In a magazine lift a coupling of 32 mm diameter turns at up to 600 rpm between motor and lead screw, within reach of operators' hands, and its two open sides, front and left, must be shut. From the screw's axis and the underside of the bearing block below the coupling, the column's walls stand 30 mm behind and 18 to the right, and its head lies 88 up; the bearing block's left face is 20 from the axis, with M3 threads 10 before and behind it at 6 up, and its front face is 17.5 from the axis. The lift's slider passes 22 in front of the axis and 24 to its left, fitters must still reach the coupling's M4 set screws from the front at 48 and 72 up, and 80 guards are built a year.

Walls and head already close the other sides, so one angle of sheet completes the box: 1 mm DC01, laser cut, folded once and powder coated.

There is little room. The coupling's radius is 16 mm and the slider passes at 22, so the guard's inner faces stand 20 mm from the axis. That leaves 4 mm to the coupling and 1 mm to the slider in front. Sheet of 1.5 mm would halve that last gap.

The left side lies flat on the bearing block and is screwed there with two M3 button head screws. The slider passes 3 mm from this side: button heads, 1.65 mm high, clear it by 1.35 mm, but cap heads, 3 mm high, would touch it. At walls and head the edges stop 0.5 mm short, so the guard goes in without trimming and leaves no gap for a finger.

Two 5 mm holes in front line up with the set screws. They pass a hex key but no finger, so the coupling can be tightened with the guard in place.

The part in OpenSCAD (millimetres):

```openscad
// Coupling guard. With the column's back, cheek and head it shuts the coupling in; a key reaches the set screws by the holes in front.

$fn = 96;
eps = 0.01;

CLEARANCE_M3 = 3.4;
COLUMN_D = 82;
COLUMN_H = 405;
BACK_T = 12;
HEAD_T = 12;
COLUMN_ROOM = COLUMN_D - BACK_T;
COLUMN_WALL_H = COLUMN_H - HEAD_T;
SCREW_AT = [54, 40];
THRUST_Z = 305;
THRUST_HALF = 17.5;
GUARD_T = 1;
COUPLING_ROOM = 20;  // from the screw's axis to the guard
COUPLING_GUARD_SCREWS = [[-10, 6], [10, 6]];  // y, z
COUPLING_Z = 345;
COUPLING_SCREW_ZS = [8, 32];
KEY_HOLE_D = 5;

GUARD_H = COLUMN_WALL_H - THRUST_Z - 0.5;
GUARD_BACK = COLUMN_ROOM - SCREW_AT[1] - 0.5;
BEND_R = GUARD_T;  // inside radius

// Rectangle with its front left corner rounded about the bend's centre.
module bend_outline(r, over = 0) {
    centre = BEND_R - COUPLING_ROOM;
    width = THRUST_HALF - centre + over;
    depth = GUARD_BACK - centre + over;
    translate([centre, centre]) {
        circle(r);
        translate([-r, 0]) square([width + r, depth]);
        translate([0, -r]) square([width, depth + r]);
    }
}

module folded_sheet() {
    linear_extrude(GUARD_H)
        difference() {
            bend_outline(BEND_R + GUARD_T);
            bend_outline(BEND_R, eps);
        }
}

difference() {
    folded_sheet();

    // guard screws, in the left side
    for (p = COUPLING_GUARD_SCREWS)
        translate([-COUPLING_ROOM + eps, p[0], p[1]])
            rotate([0, -90, 0])
                cylinder(d = CLEARANCE_M3, h = GUARD_T + 2 * eps);

    // key holes for the set screws, in front
    for (z = COUPLING_SCREW_ZS)
        translate([0, -COUPLING_ROOM + eps, COUPLING_Z - THRUST_Z + z])
            rotate([90, 0, 0])
                cylinder(d = KEY_HOLE_D, h = GUARD_T + 2 * eps);
}
```
